An Uno-pattern controller, 68.6 x 53.3 mm, has to be held on top of a robot car's plastic battery case, 30 a year; measure from the board's rear right corner, x forward and y to the left. Solder tails stand 1.4 mm below the board: header rows at y = 2.5 and 50.8, processor pins at y = 12.7 and 20.3 from x = 30 to 63, a USB socket's within x = 3 to 10 and y = 32 to 47, and a power jack's within x = 5 to 13 and y = 2 to 8. The case's flat top ends at x = 59, two 2.7 mm locating pegs rise at (15.2, 50.8) and (14, 2.5), and plugging in or pulling off the upper board takes about 28 N.

The pegs locate the board sideways, so all that's missing is a hold-down that also keeps the solder tails off the case. Double-sided foam tape does both and evens out small differences in height. At 2 mm thick it leaves 0.6 mm under the tails.

The outline follows the tails. It lies between the header rows, from y = 5 to 48, with a bay open to the front for the processor's pins that clears them by about 2 mm. Steps at the rear go round the USB socket and the power jack. It ends at x = 58, just short of where the case's top curves away, so the board's front 11 mm overhangs.

About 1,770 mm² remains, half the board. The 28 N of plugging is then 0.016 MPa, light for foam and its adhesive. The tape is laser cut with both liners on, and the corners have a 2 mm radius so that they don't lift.

CAD program (CadQuery, mm):

```python
"""Mounting pad."""

import cadquery as cq

PAD_T = 2
PAD_R = 2
PAD_OUTLINE = [(17, 5), (58, 5), (58, 10.5), (27.5, 10.5), (27.5, 22.5), (58, 22.5), (58, 48), (12, 48), (12, 30.5), (2, 30.5), (2, 11), (17, 11)]  # clear of the solder tails

result = (
    cq.Workplane("XY")
    .polyline(PAD_OUTLINE)
    .close()
    .extrude(PAD_T)
    .edges("|Z")
    .fillet(PAD_R)
)
```
